- Upper half of a four-channel fluorescence head. Holds a filter and a lens in front of each LED and each photodiode, and keeps their light apart.
- Datum: middle of the photodiode row, lower face z = 0; mm.
- Channels at x ±4.5 and ±13.5; photodiodes at y 0, LEDs at y −8.
- Optics per light path: filter Ø6 × 2, lowest; above it a plano-convex lens Ø6, 2.46 thick, focal length 10, flat side up.
- Head body below: 44 wide, y −23 to 14. Circuit board on top, at the lenses' focus; its LEDs need clear rounds of 6 and its photodiodes of 7.5, each 3 deep.
- Two dowels Ø2 at (−17, 10) and (10, 10); two M3 screws at (−17, −18) and (17, 10), passing through.
- 1,200 a year.

The lens sets the height. With its flat side up, its focus lies about 10 − 2.46 / 1.52 = 8.4 mm above that flat. Filter and lens together take 4.46 mm, so the seats are 4.5 mm deep, and the focus comes out at 12.9 mm. I make the cap 13 mm high, which puts the board's underside there.

Eight seats, all true to two dowels, call for milling in one set-up from below. They are 6.1 mm across and narrow to 5 mm above, so each lens stops against a shoulder 0.55 mm wide. That shoulder is above the lens, and the body is open below the seats, so lens and filter are both glued in. From above, shallow wells clear the LEDs and photodiodes. The thinnest wall, between an LED's well and its photodiode's, is 1.25 mm of solid metal, and no light crosses it.

6061 mills cleanly, and black anodising cuts reflections in the bores. The dowel holes are 2.05 mm, a close sliding fit, so the cap can be lifted off and goes back in the same place. The outline matches the body below.

The model, in CadQuery:

```python
"""Head cap."""

import cadquery as cq

PITCH = 9
CHANNELS = ((470, 515), (530, 560), (580, 620), (630, 660))  # excitation and emission, nm
HEAD_W, HEAD_Y, CAP_H, FOLD = 44, (-23, 14), 13, 8  # FOLD: from LED axis to reading axis
OPTIC_D = 6
APERTURE = 5
FILTER_SEAT = 4.5
LED_WELL, DIODE_WELL, WELL_H, DOWEL_D = 6, 7.5, 3, 2
CHANNEL_X = [(k - 1.5) * PITCH for k in range(len(CHANNELS))]

HEAD_BOARD_Y = -4
HEAD_SCREWS = [(x, y + HEAD_BOARD_Y) for x, y in [(-17, -14), (17, 14)]]
HEAD_DOWELS = [(x, y + HEAD_BOARD_Y) for x, y in [(-17, 14), (10, 14)]]


def head_blank(height):
    return (
        cq.Workplane("XY", origin=(0, sum(HEAD_Y) / 2, 0))
        .rect(HEAD_W, HEAD_Y[1] - HEAD_Y[0])
        .extrude(height)
        .edges("|Z")
        .fillet(2)
    )


seats = [(x, y) for x in CHANNEL_X for y in (-FOLD, 0)]
filter_seats = cq.Workplane("XY").pushPoints(seats).circle((OPTIC_D + 0.1) / 2).extrude(FILTER_SEAT)

cap = head_blank(CAP_H).cut(filter_seats)
for y, d in ((-FOLD, LED_WELL), (0, DIODE_WELL)):
    cap = (
        cap.faces(">Z")
        .workplane(origin=(0, 0, 0))
        .pushPoints([(x, y) for x in CHANNEL_X])
        .cboreHole(APERTURE, d, WELL_H)
    )
cap = cap.faces(">Z").workplane(origin=(0, 0, 0)).pushPoints(HEAD_SCREWS).hole(3.4)
cap = cap.faces(">Z").workplane(origin=(0, 0, 0)).pushPoints(HEAD_DOWELS).hole(DOWEL_D + 0.05)

result = cap
```
